Users of a robot arm change grippers often, and every gripper bolts to this part through the ISO 9409-1-50-4-M6 pattern: four M6 screws on a 50 mm circle from 45°, a 6 mm pin on it at 0°, a 31.5 mm H7 centring recess and a 63 mm h8 rim. Behind it, the arm's end body offers a 63 mm H7 bore 5 mm deep, eight M3 threads on a 55 mm circle from 22.5°, a 3 mm pin on it at 180° standing 2.2 mm proud, and a 48 mm open room with electronics that must stay splash-proof; the tool face lies 11 mm ahead of the bore's floor. Torque peaks at 36 N m, and 1,000 flanges a year are wanted.

Frequent tool changes wear threads, and only 11 mm of depth is available for them. That decides the material: 7075-T6, stronger than the usual 6061. The flange is turned, so rim and recess share one axis, then drilled, tapped and anodised.

The M6 threads are 7.5 mm deep in holes of 9 mm. They stay blind, with 2 mm left behind their full diameter and 0.5 mm behind the point of a 118° drill, so no splash reaches the electronics through an empty hole. The recess is 6 mm deep and also closed. The plain fit in the body does not seal by itself, so the flange is bedded in flange sealant all round the room.

Eight M3 screws hold the flange from the front, their heads sunk 3.2 mm so that the tool sits flat. At 22.5° from their neighbours they keep 4.5 mm of metal between their counterbores and the M6 and pin holes. Each takes 36 / (0.0275 × 8) = 164 N of the peak torque.

The rim is one plain cylinder. Its rear 5 mm centre the flange in the body, and the rest serves the tool. The back is relieved by 1.5 mm over a 40 mm circle.

The model, in OpenSCAD:

```openscad
// Tool flange. Z points toward the tool: the floor of the body's bore lies at Z = 34, the tool face at Z = 45.

$fn = 192;
eps = 0.01;

TOOL_REACH = 92;
PITCH = 1;        // M6
CLEARANCE = 3.4;  // M3
HEAD = 5.5;       // M3
SNUG = 0.01;
LEAD_IN = 0.5;
KEY_SUNK = 3.8;

WRIST_OUT = 47;
TOOL_FACE = TOOL_REACH - WRIST_OUT;
TOOL_LENGTH = 39;
FLANGE_CIRCLE_R = 27.5;
FLANGE_SCREW_ANGLE = 22.5;
FLANGE_SPIGOT = 5;
FLANGE_RELIEF = [20, 1.5];
FLANGE_SUNK = 3.2;
FLANGE_PIN_ANGLE = 180;
FLANGE_PIN_HOLE = 3.02;
ISO_RIM_R = 31.5;
ISO_CIRCLE_R = 25;
ISO_RECESS_R = 15.75;
ISO_RECESS_DEPTH = 6;
ISO_SCREW = 6;
ISO_PIN = 6;
ISO_DEPTH = 6;
ISO_THREAD_DEPTHS = [7.5, 9];  // blind, so that nothing gets in at the tool board

// Places on a bolt circle; their Z points out of the face.
module circle_of(radius, count, z, start = 0, down = false) {
    for (k = [0 : count - 1])
        rotate([0, 0, start + 360 * k / count])
            translate([radius, 0, z])
                rotate([down ? 180 : 0, 0, 0])
                    children();
}

module hole(diameter, depth) {
    translate([0, 0, -depth])
        cylinder(d = diameter, h = depth + eps);
}

module tapped_hole(thread, depth, drilled) {
    hole(thread, depth);
    hole(thread - PITCH, drilled);
}

module counterbore(sunk, depth) {
    hole(HEAD + 0.5, sunk);
    hole(CLEARANCE, depth + eps);
}

module tool_flange_section() {
    back = TOOL_LENGTH - FLANGE_SPIGOT;
    rim = ISO_RIM_R - SNUG;
    floor_z = TOOL_FACE - ISO_RECESS_DEPTH;
    relief_r = FLANGE_RELIEF[0];
    relief = FLANGE_RELIEF[1];
    polygon([
        [0, back + relief],
        [relief_r, back + relief],
        [relief_r, back],
        [rim - LEAD_IN, back],
        [rim, back + LEAD_IN],
        [rim, TOOL_FACE - LEAD_IN],
        [rim - LEAD_IN, TOOL_FACE],
        [ISO_RECESS_R + LEAD_IN, TOOL_FACE],
        [ISO_RECESS_R, TOOL_FACE - LEAD_IN],
        [ISO_RECESS_R, floor_z],
        [0, floor_z]
    ]);
}

module tool_flange() {
    thick = TOOL_FACE - TOOL_LENGTH + FLANGE_SPIGOT;
    difference() {
        rotate_extrude() tool_flange_section();
        circle_of(ISO_CIRCLE_R, 4, TOOL_FACE, 45)
            tapped_hole(ISO_SCREW, ISO_THREAD_DEPTHS[0], ISO_THREAD_DEPTHS[1]);
        circle_of(ISO_CIRCLE_R, 1, TOOL_FACE)
            hole(ISO_PIN, ISO_DEPTH);
        circle_of(FLANGE_CIRCLE_R, 1, TOOL_LENGTH - FLANGE_SPIGOT, FLANGE_PIN_ANGLE, down = true)
            hole(FLANGE_PIN_HOLE, KEY_SUNK);
        circle_of(FLANGE_CIRCLE_R, 8, TOOL_FACE, FLANGE_SCREW_ANGLE)
            counterbore(FLANGE_SUNK, thick);
    }
}

tool_flange();
```
